Each hollow plastic arm of a serving-figure robot helps to carry a tray and a screen. This part takes the arm's load to a steel mast inside the chest. Left and right, 300 a year.

Datum: rear face of the mast, on its centre line, at shoulder height; x forward, y outward.
- Mast: M6 threads at z ±20, reached from behind.
- Arm: M6 threads at x 16.5 and 40.5, z ±32. Their flanges lie at y 104.5. The arm is screwed on at the bench.
- It passes through a window in the chest shell, x −7.5 to 56.5, z ±50, without touching. Around the window the arm's flat side stands 1 mm clear of the shell.
- Load: 55 N down, and 12 N m that tips the hand forward.
- The hands must be shifted by up to 2 mm to meet the tray.

Two faces at a right angle, one behind the mast and one against the arm, make a simple angle: laser-cut and bent once from mild steel. It is symmetrical about its middle height, so turned over it serves the other side.

The tipping moment twists the rear leg, which is free for about 88 mm. At 4 mm thick and 90 mm high the stress is 3 × 12,000 / (90 × 16) = 25 MPa. The hand, 250 mm out, drops about 1.7 mm. In 3 mm sheet it would drop about 4 mm.

The 90 mm height leaves 5 mm above and below in the window. The mast holes are 10 mm for M6 screws, which gives 2 mm of shift up, down and outward under heavy washers. Straight inward the arm meets the chest shell after 1 mm. To bring a hand 2 mm inward, tilt the bracket in its holes by half a degree instead: the hand hangs 240 mm below the shoulder, while the arm's side comes only 0.7 mm nearer to the shell, whose flat ends about 80 mm down. The hand also sinks 1.3 mm, which uses that much of the upward shift. The arm holes are a plain 6.6 mm.

The model, in FreeCAD:

```python
"""Shoulder bracket. Screwed to its arm on the bench, and then to the mast through the opening in the back of the chest.

The brief's datum lies at x -42.5, y 34, z 0 here.
"""

import math

import FreeCAD as App
import Part
from FreeCAD import Vector

SHOULDER_Y = 140
COLUMN_X = -30
TUBE = 25
MAST_Y = 34
SHOULDER_H = 90
SHOULDER_T = 4
SHOULDER_PITCH = 40
ARM_SCREW_X = (-26, -2)
ARM_PITCH = 64
ARM_NUT_HEAD = (13, 1.5)
SHOULDER_HOLE = 10


def folded(start, corner, end, t, r):
    """The section of a sheet t thick, up from start and then along +x to end, bent with an inner radius r.

    The corner is the one between the inner faces.
    """
    x, y = corner.x, corner.y
    z = corner.z
    centre = corner + Vector(r, -r, 0)
    diagonal = Vector(-math.sqrt(0.5), math.sqrt(0.5), 0)
    outer = [Vector(x - t, start, z), Vector(x - t, centre.y, z), Vector(centre.x, y + t, z), Vector(end, y + t, z)]
    inner = [Vector(end, y, z), Vector(centre.x, y, z), Vector(x, centre.y, z), Vector(x, start, z)]
    edges = [
        Part.LineSegment(outer[0], outer[1]).toShape(),
        Part.Arc(outer[1], centre + diagonal * (r + t), outer[2]).toShape(),
        Part.LineSegment(outer[2], outer[3]).toShape(),
        Part.LineSegment(outer[3], inner[0]).toShape(),
        Part.LineSegment(inner[0], inner[1]).toShape(),
        Part.Arc(inner[1], centre + diagonal * r, inner[2]).toShape(),
        Part.LineSegment(inner[2], inner[3]).toShape(),
        Part.LineSegment(inner[3], outer[0]).toShape(),
    ]
    return Part.Face(Part.Wire(edges))


def bore(point, normal, d, depth, above=0):
    """A round cutter that goes down into a plane."""
    return Part.makeCylinder(d / 2, depth + above, point - normal * depth, normal)


def both(value):
    return -value, value


MAST_BACK = COLUMN_X - TUBE / 2
SHOULDER_IN = SHOULDER_Y - ARM_NUT_HEAD[1] - SHOULDER_T

section = folded(MAST_Y - 12, Vector(MAST_BACK, SHOULDER_IN, -SHOULDER_H / 2), ARM_SCREW_X[1] + 12, SHOULDER_T, SHOULDER_T)
bracket = section.extrude(Vector(0, 0, SHOULDER_H))
bores = [bore(Vector(MAST_BACK, MAST_Y, z), Vector(1, 0, 0), SHOULDER_HOLE, 6, 1) for z in both(SHOULDER_PITCH / 2)]
bores += [bore(Vector(x, SHOULDER_IN, z), Vector(0, -1, 0), 6.6, 6, 1) for x in ARM_SCREW_X for z in both(ARM_PITCH / 2)]

result = bracket.cut(bores)
Part.show(result)
```
